This part closes the gear room of a hobby servo and hangs it in a tray; 20,000 a year are needed, for dry indoor use. From the middle of its lower seam (40.3 x 20 mm outside, x towards the lead), it fits over a 38.2 x 17.9 mm deck 0.8 high, takes four 2 mm screws on 35.2 x 15.3 reaching 7.8 up, and rests on the tray at height 2.0, with 4.6 mm grommets on 49.5 x 10. It holds a 6 x 10 x 3 bearing for a 6 mm shaft at x = 10.25 from height 10.8, under a horn hub at 15.0, two 3.5 x 1.5 bushes at x = -0.75 and -9.75 from 10.6, and a 10 x 14.6 label on top at x = -7.9, clears a 14.7 mm gear at x = -0.75 up to 10.5 and a 17.2 mm gear at x = 10.25 up to 8.1, and stops that gear's 2 mm pin (radius 6.2, tip at 10.5) 94 degrees either side of +x against 194 N.

One piece must hold the shaft, two gear pins, the end stops and the tray ears in line, so I mould it in glass-filled nylon. The mould parts through the ears, 4 mm above the seam, and the walls draft away from there.

The walls are 1.0 mm at the seam, which leaves about 0.3 mm beside the 17.2 mm gear, and about 0.2 mm between it and the end wall and two screw bosses at the lead end. The bearing is pressed in by 0.04 mm, against a shoulder that touches only its outer ring. A conical boss rises round it, because the bearing's top stands 0.8 mm above the flat top of the case.

Each stop is a 3.6 mm thick post joined to the side wall. The pin beds in a hollow about 1.65 mm wide, so 194 N over 1.9 mm of its length gives some 62 MPa, where a flat post would meet it on a line.

The screw bosses run into the roof. The ears are 2.5 mm thick, and their holes open outward through 2.8 mm slots.

The part in build123d (millimetres):

```python
"""Top case. The middle of its lower seam lies at (0, 0, 24), so heights above the seam are z - 24."""

import math
from collections import namedtuple
from build123d import *

UP = (Align.CENTER, Align.CENTER, Align.MIN)
DRAFT = 0.5
LEAN = math.tan(math.radians(DRAFT))
CASE_L, CASE_W, CASE_R = 40.3, 20, 1.0      # at the lower seam, z = UP_SEAM
UP_SEAM = 24
MOULD_LINE = 28
TOP = 37
SEAM_BREAK = 0.15
EDGE_BREAK = 0.45
TOP_DRAFT = 2
LINE_GROW = 2 * LEAN * (MOULD_LINE - UP_SEAM)
SHOULDER, RAMP_END, CREST_R = 33.7, -2, 25  # the shoulder rises from the motor end and blends into the top
LEAD_RAMP = 15                              # where it falls again at the lead end
BLOCK_X, BLOCK_TOP_X = (-16.8, 19.4), (-14.3, 18.5)
BLOCK_W, BLOCK_TOP_W, BLOCK_R, BLOCK_EDGE = 17.4, 16.4, 0.9, 0.3
LABEL_X, LABEL_L, LABEL_W, LABEL_R, LABEL_T, LABEL_GAP = -7.9, 10, 14.6, 0.5, 0.15, 0.15
EAR_L, EAR_W, EAR_Z, EAR_T, EAR_R, EAR_EDGE = 55, 18.8, 26, 2.5, 1.0, 0.4
MOUNT_L, MOUNT_W, MOUNT_D, MOUNT_SLOT = 49.5, 10, 4.6, 2.8      # the standard 49.5 x 10 servo pattern, for its grommets; bare M3 screws also reach 48 x 10
BOSS_D, BOSS_FOOT, BOSS_TOP, SHAFT_HOLE = 12.6, 15, 38.7, 6.4   # round the upper bearing
TOP_WALL = 1.0
ROOF = 1.2
LEAD_IN, INSIDE_R = 0.3, 0.4                # lead-in chamfers and the radius of inside corners
SCREW_L, SCREW_W = 35.2, 15.3
SCREW_D = 2
SCREW_LEN = 30
SCREW_PITCH = 0.6
SCREW_SEAT = 1.8
SCREW_PILOT = 1.65
POST_R = 1.7
SCREW_XY = [(i * SCREW_L / 2, j * SCREW_W / 2) for i in (-1, 1) for j in (-1, 1)]
Gear = namedtuple("Gear", "module teeth shift")
SHIFT = 0.4
WHEEL_SHIFT = -0.45                         # more than the pinions gain, so that the teeth run free on moulded centres
FIRST_PINION, SECOND_WHEEL = Gear(0.3, 12, SHIFT), Gear(0.3, 48, WHEEL_SHIFT)
THIRD_PINION, OUTPUT_WHEEL = Gear(0.4, 13, SHIFT), Gear(0.4, 42, WHEEL_SHIFT)


def centres(pinion, wheel):
    return pinion.module * (pinion.teeth + wheel.teeth) / 2


OUT_X = 10.25
MID_X = OUT_X - centres(THIRD_PINION, OUTPUT_WHEEL)
SECOND_X = MID_X - centres(FIRST_PINION, SECOND_WHEEL)
BUSH_D, BUSH_H, BUSH_PRESS, BUSH_PROUD, BUSH_PAD, BUSH_EDGE = 3.5, 1.5, 0.04, 0.2, 5.8, 0.15
ROOF_BUSH_Z = 34.6
BEARING_D = 10
BEARING_H = 3
BEARING_RELIEF = 8.8
RELIEF_H = 0.2
UP_BEARING_Z = 34.8
HOUSING_D = 12.4
CASE_SEAT = BEARING_D - 0.04
STOP_R = 6.2
STOP_D = 2
STOP_PLAY = 0.02
STOP_POST_R, STOP_POST_L, STOP_POST_T, STOP_POST_Z, STOP_NEST = 5.4, 6, 3.6, 32.4, 0.4      # the pin beds in a hollow of each post
TRAVEL = 188


def plan(length, width, radius, z, x=0):
    """A rounded rectangle at height z."""
    with BuildSketch(Plane.XY.offset(z), mode=Mode.PRIVATE) as sketch:
        with Locations((x, 0)):
            RectangleRounded(length, width, radius)
    return sketch.sketch


def room_plan(length, width, boss_r, z, x=0, blend=INSIDE_R):
    """A rectangle at height z, less a boss round each case screw, which is blended into the sides."""
    with BuildSketch(Plane.XY.offset(z), mode=Mode.PRIVATE) as sketch:
        with Locations((x, 0)):
            Rectangle(length, width)
        with GridLocations(SCREW_L + 10, SCREW_W + 10, 2, 2):
            RectangleRounded(10 + 2 * boss_r, 10 + 2 * boss_r, boss_r, mode=Mode.SUBTRACT)
        if blend:
            sides = sketch.vertices().group_by(Axis.X), sketch.vertices().group_by(Axis.Y)
            fillet([corner for rows in sides for corner in rows[0] + rows[-1]], blend)
    return sketch.sketch


def drafted_room(length, width, boss_r, mouth, floor):
    """Mouth and floor of a room in a moulding."""
    lean = LEAN * abs(floor - mouth)
    return [room_plan(length, width, boss_r, mouth), room_plan(length - 2 * lean, width - 2 * lean, boss_r + lean, floor)]


def half_section(points, x=0):
    """(diameter, z) points as a face to revolve about the upright axis at x."""
    return Face(Wire.make_polygon([(x + d / 2, 0, z) for d, z in points]))


def upright(x):
    return Axis((x, 0, 0), (0, 0, 1))


def roof_line(drop):
    """The top case from the side, with its two ramps, lowered by drop."""
    end, past = CASE_L / 2, 1
    motor_end = SHOULDER - past * (TOP - SHOULDER) / (end + RAMP_END)
    lead_end = SHOULDER - past * (TOP - SHOULDER) / (end - LEAD_RAMP)
    corners = [(-end - past, 0), (end + past, 0), (end + past, lead_end), (LEAD_RAMP, TOP), (RAMP_END, TOP), (-end - past, motor_end)]
    side = Face(Wire.make_polygon([(x, 0, z - drop) for x, z in corners]))
    return side.fillet_2d(CREST_R - drop, side.vertices().group_by(Axis.Z)[-1].sort_by(Axis.X)[:1])


def block_plans(inset):
    """Foot and top of the raised block that carries the label."""
    rows = ((BLOCK_X, BLOCK_W, SHOULDER - inset), (BLOCK_TOP_X, BLOCK_TOP_W, TOP - inset))
    return [plan(x1 - x0 - 2 * inset, w - 2 * inset, BLOCK_R, z, (x0 + x1) / 2) for (x0, x1), w, z in rows]


with BuildPart() as posts:
    at_stop, height, nest = Plane(Location((OUT_X, 0, STOP_POST_Z), TRAVEL / 2)), TOP - STOP_POST_Z, STOP_D / 2 + STOP_PLAY
    with BuildSketch(at_stop):
        with Locations((STOP_POST_R, STOP_D / 2 - STOP_NEST)):
            Rectangle(STOP_POST_L, STOP_POST_T, align=(Align.MIN, Align.MIN))
    extrude(amount=height, taper=-DRAFT)
    with Locations(at_stop.location * Pos(STOP_R, 0)):
        Cone(nest, nest - LEAN * height, height, align=UP, mode=Mode.SUBTRACT)
    mirror(about=Plane.XZ)
with BuildPart() as room:
    loft(drafted_room(CASE_L - 2 * TOP_WALL, CASE_W - 2 * TOP_WALL, POST_R, UP_SEAM, TOP), ruled=True)
    extrude(roof_line(ROOF), CASE_W, both=True, mode=Mode.INTERSECT)
    loft(block_plans(ROOF), ruled=True)
    # the four screw bosses run up into the roof
    with BuildSketch(Plane.XY.offset(SHOULDER - 2 * ROOF)):
        with Locations(*SCREW_XY):
            Circle(POST_R)
    extrude(amount=TOP - SHOULDER + 2 * ROOF, mode=Mode.SUBTRACT)
    # bearing housing, bush pads and the two stop posts
    with BuildSketch(Plane.XY.offset(UP_BEARING_Z)):
        with Locations((OUT_X, 0)):
            Circle(HOUSING_D / 2)
        with Locations((MID_X, 0), (SECOND_X, 0)):
            Circle(BUSH_PAD / 2)
    extrude(amount=TOP - UP_BEARING_Z, mode=Mode.SUBTRACT)
    add(posts.part, mode=Mode.SUBTRACT)
with BuildPart() as ears:
    with BuildSketch(Plane.XY.offset(EAR_Z)):
        RectangleRounded(EAR_L, EAR_W, EAR_R)
    extrude(amount=EAR_T)
    fillet(ears.edges().filter_by(Plane.XY), EAR_EDGE)
    with BuildSketch(Plane.XY.offset(EAR_Z)):
        with GridLocations(MOUNT_L, MOUNT_W, 2, 2):
            Circle(MOUNT_D / 2)
        with GridLocations(EAR_L, MOUNT_W, 2, 2):
            Rectangle(EAR_L - MOUNT_L, MOUNT_SLOT)
    extrude(amount=EAR_T, mode=Mode.SUBTRACT)
with BuildPart() as block:
    loft(block_plans(0), ruled=True)
    fillet(block.edges().group_by(Axis.Z)[-1], BLOCK_EDGE)
with BuildPart() as part:
    widest = plan(CASE_L + LINE_GROW, CASE_W + LINE_GROW, CASE_R, MOULD_LINE)
    extrude(widest, TOP - MOULD_LINE + 1, taper=TOP_DRAFT)
    extrude(roof_line(0), CASE_W, both=True, mode=Mode.INTERSECT)
    crests = part.edges().filter_by(Axis.Y).sort_by(Axis.X)[1:-1]
    chamfer([e for e in part.edges() if e.bounding_box().min.Z > SHOULDER - 1 and e not in crests], EDGE_BREAK)
    loft([plan(CASE_L, CASE_W, CASE_R - LINE_GROW / 2, UP_SEAM), widest])
    chamfer(part.edges().group_by(Axis.Z)[0], SEAM_BREAK)
    add([ears.part, block.part])
    with Locations((OUT_X, 0, TOP)):
        Cone(BOSS_FOOT / 2, BOSS_D / 2, BOSS_TOP - TOP, align=UP)
    add(room.part, mode=Mode.SUBTRACT)
    # label recess
    extrude(plan(LABEL_L + 2 * LABEL_GAP, LABEL_W + 2 * LABEL_GAP, LABEL_R + LABEL_GAP, TOP - LABEL_T, LABEL_X), 1, mode=Mode.SUBTRACT)
    # bearing seat, with a shoulder for the outer ring only
    seat = UP_BEARING_Z + BEARING_H
    revolve(half_section([(0, UP_BEARING_Z), (BEARING_D + 2 * LEAD_IN, UP_BEARING_Z), (CASE_SEAT, UP_BEARING_Z + LEAD_IN), (CASE_SEAT, seat),
                          (BEARING_RELIEF, seat), (BEARING_RELIEF - 2 * RELIEF_H, seat + RELIEF_H / 2), (SHAFT_HOLE, seat + RELIEF_H / 2),
                          (SHAFT_HOLE, BOSS_TOP), (0, BOSS_TOP)], OUT_X), upright(OUT_X), mode=Mode.SUBTRACT)
    # bush pockets and screw pilots
    for x in (MID_X, SECOND_X):
        mouth, pocket = ROOF_BUSH_Z + BUSH_PROUD, BUSH_D - BUSH_PRESS
        revolve(half_section([(0, mouth), (pocket + 2 * BUSH_EDGE, mouth), (pocket, mouth + BUSH_EDGE), (pocket, ROOF_BUSH_Z + BUSH_H), (0, ROOF_BUSH_Z + BUSH_H)], x),
                upright(x), mode=Mode.SUBTRACT)
    with Locations(*[(x, y, UP_SEAM) for x, y in SCREW_XY]):
        depth = SCREW_SEAT + SCREW_LEN + 0.6 - UP_SEAM
        Cone(SCREW_PILOT / 2 + LEAN * depth / 2, SCREW_PILOT / 2 - LEAN * depth / 2, depth, align=UP, mode=Mode.SUBTRACT)
        Cone(SCREW_D / 2 + 0.05, SCREW_PILOT / 2, SCREW_PITCH, align=UP, mode=Mode.SUBTRACT)

result = part.part
```
